An omni wheel of 165 mm carries two rows of five free rollers, set half a pitch apart. You design the body that holds one row; two of them, back to back, make a wheel.

Count from the plane between the rows. The hub is a disc of 112 mm with faces at ±3 mm, with M4 threads on a radius of 50 mm, midway between rollers. Its boss and end screw reach 23 mm out, within 28 mm across.

The row's pin line lies at 17 mm. Each roller is a barrel of 32 mm, 61 mm long over its bushes, on a 6 mm pin 74 mm long. On outer faces a snap-in cap seats at 31.5 mm: a disc of 65 mm, with a 59.8 mm skirt that catches 5.5 mm behind the seat. On inner faces a fixed 42 mm housing reaches in to 12 mm, and screw heads start at 44 mm.

One roller may take 0.8 kN, even at its end. Thirty a year.

Acetal machines cleanly, grips a pressed pin and needs no coating. At thirty a year I turn the dome and mill the pockets rather than pay for a mould.

Pins sit on a radius of 66.5 mm, so the 32 mm barrels make up the 165 mm wheel. The body stops at 80.5 mm, 2 mm inside the tread. Each pocket is 61.5 mm wide, which gives a roller 0.5 mm of end play, and its floor follows the barrel with a 1.7 mm gap.

Notches between the rollers leave two lugs per arm, each 6.25 mm thick and square to its pin. With the load at a roller's end, one lug takes about 0.74 kN: 740 / (6 × 6.25) = 20 MPa. Pin holes are 0.1 mm tight.

A 60 mm bore lets the fixed housing in on one side and takes the cap's skirt on the other, so one body serves both faces. A small notch under the cap's rim takes a screwdriver.

The model, in FreeCAD:

```python
"""Wheel body."""

import math
import FreeCAD as App
import Part
from FreeCAD import Vector

CLEAR = {2.5: 2.9, 3: 3.4, 4: 4.5, 5: 5.5, 6: 6.6}
EDGE = 0.5  # lead-in chamfers and broken edges
WHEEL_D = 165
ROLLERS, ROW_Z = 5, 17
ROLLER_D = 32
ROLLER_R = (WHEEL_D - ROLLER_D) / 2
PIN_D = 6
PIN_GRIP = 0.1
BODY_R, BODY_H, BODY_BACK = 80.5, 37, 1.5
DOME_R, DOME_FOOT, DOME_RADIUS, RIM_ROUND = 42, 26, 110, 7
HOLLOW_D, HOLLOW_TOP, BODY_BORE = 88, 26, 60
CAP_D = 66
CAP_SEAT = 31.5
PRY_W, PRY_DEPTH, PRY_R = 6.35, 1.5, 38  # a screwdriver in this notch gets under the cap
POCKET_W, POCKET_GAP, POCKET_CORNER = 61.5, 1.7, 5
LUG_END, NOTCH_ROUND = 37, 8
WHEEL_BOLT_R, WHEEL_BOLT_SEAT, WHEEL_BOLT_BORE = 50, 32.5, 8
HUB_D = 112
HUB_T = 6

Z = Vector(0, 0, 1)


def section_arc(centre, radius, start, end):
    """An arc in the XZ plane, between two angles in radians from +x towards +z."""
    points = [centre + Vector(math.cos(a), 0, math.sin(a)) * radius for a in (start, (start + end) / 2, end)]
    return Part.Arc(*points).toShape()


def wheel_body_section():
    seat = HUB_T / 2
    hollow_round, cap_chamfer = 3, 2

    # centre of the dome's arc, from its two ends
    foot, top = Vector(BODY_R, 0, DOME_FOOT), Vector(DOME_R, 0, BODY_H)
    chord = top - foot
    outward = Vector(chord.z, 0, -chord.x).normalize()
    dome = (foot + top) * 0.5 - outward * math.sqrt(DOME_RADIUS**2 - (chord.Length / 2) ** 2)

    # the rim's round touches the outer wall and the dome
    rim_x = BODY_R - RIM_ROUND
    rim_z = dome.z + math.sqrt((DOME_RADIUS - RIM_ROUND) ** 2 - (rim_x - dome.x) ** 2)
    rim_angle = math.atan2(rim_z - dome.z, rim_x - dome.x)
    top_angle = math.atan2(top.z - dome.z, top.x - dome.x)

    inner = [(DOME_R, BODY_H), (CAP_D / 2 + cap_chamfer, BODY_H), (CAP_D / 2, BODY_H - cap_chamfer),
             (CAP_D / 2, CAP_SEAT), (BODY_BORE / 2, CAP_SEAT), (BODY_BORE / 2, HOLLOW_TOP),
             (HOLLOW_D / 2 - hollow_round, HOLLOW_TOP)]
    back = [(HOLLOW_D / 2, HOLLOW_TOP - hollow_round), (HOLLOW_D / 2, seat), (HUB_D / 2, seat),
            (HUB_D / 2, BODY_BACK + EDGE), (HUB_D / 2 + EDGE, BODY_BACK), (rim_x, BODY_BACK)]
    wire = Part.Wire([
        Part.makePolygon([Vector(r, 0, z) for r, z in inner]),
        section_arc(Vector(HOLLOW_D / 2 - hollow_round, 0, HOLLOW_TOP - hollow_round), hollow_round, math.pi / 2, 0),
        Part.makePolygon([Vector(r, 0, z) for r, z in back]),
        section_arc(Vector(rim_x, 0, BODY_BACK + RIM_ROUND), RIM_ROUND, -math.pi / 2, 0),
        Part.LineSegment(Vector(BODY_R, 0, BODY_BACK + RIM_ROUND), Vector(BODY_R, 0, rim_z)).toShape(),
        section_arc(Vector(rim_x, 0, rim_z), RIM_ROUND, 0, rim_angle),
        section_arc(dome, DOME_RADIUS, rim_angle, top_angle),
    ])
    return Part.Face(wire)


def roller_pocket():
    """Room for one roller, on +x: its floor follows the barrel."""
    block = Part.makeBox(60, POCKET_W, BODY_H, Vector(BODY_R - 10 - 30, -POCKET_W / 2, 0))
    barrel = Part.makeCylinder(WHEEL_D / 2 + POCKET_GAP, BODY_H, Vector(2 * ROLLER_R, 0, 0))
    pocket = block.common(barrel)
    corners = [e for e in pocket.Edges
               if abs(e.CenterOfMass.z - BODY_H / 2) < 1 and e.CenterOfMass.x < ROLLER_R and abs(e.CenterOfMass.y) > 1]
    return pocket.makeFillet(POCKET_CORNER, corners)


def arm_notch():
    """The fork of one arm, on +x: its flanks are square to the two pins."""
    half = math.radians(180 / ROLLERS)
    apex, out = LUG_END / math.sin(half), BODY_R + 12
    side = (out - apex) * math.tan(half)
    outline = Part.makePolygon([Vector(apex, 0, 0), Vector(out, -side, 0), Vector(out, side, 0), Vector(apex, 0, 0)])
    notch = Part.Face(outline).extrude(Vector(0, 0, BODY_H))
    corner = [e for e in notch.Edges
              if abs(e.CenterOfMass.z - BODY_H / 2) < 1 and abs(e.CenterOfMass.x - apex) < 0.01]
    return notch.makeFillet(NOTCH_ROUND, corner)


def pry_slot():
    end = PRY_R - PRY_W / 2
    z = CAP_SEAT - PRY_DEPTH
    sides = Part.makePolygon([Vector(end, PRY_W / 2, z), Vector(0, PRY_W / 2, z),
                              Vector(0, -PRY_W / 2, z), Vector(end, -PRY_W / 2, z)])
    tip = Part.Arc(Vector(end, -PRY_W / 2, z), Vector(PRY_R, 0, z), Vector(end, PRY_W / 2, z)).toShape()
    return Part.Face(Part.Wire([sides, tip])).extrude(Vector(0, 0, BODY_H))


def polar(shape, start=0):
    return [shape.rotated(Vector(0, 0, 0), Z, start + i * 360 / ROLLERS) for i in range(ROLLERS)]


body = wheel_body_section().revolve(Vector(0, 0, 0), Z, 360)
pocket, notch = roller_pocket(), arm_notch()
body = body.cut(polar(pocket) + polar(notch, 180 / ROLLERS))
body = body.cut(pry_slot())

bolt_hole = Part.makeCylinder(CLEAR[4] / 2, BODY_H + 2, Vector(WHEEL_BOLT_R, 0, -1))
bolt_bore = Part.makeCylinder(WHEEL_BOLT_BORE / 2, BODY_H, Vector(WHEEL_BOLT_R, 0, WHEEL_BOLT_SEAT))
body = body.cut(polar(bolt_hole.fuse(bolt_bore), 180 / ROLLERS))

pin = Part.makeCylinder((PIN_D - PIN_GRIP) / 2, 2 * LUG_END + 6, Vector(ROLLER_R, -LUG_END - 3, ROW_Z), Vector(0, 1, 0))
body = body.cut(polar(pin))

result = body.removeSplitter()
Part.show(result)
```
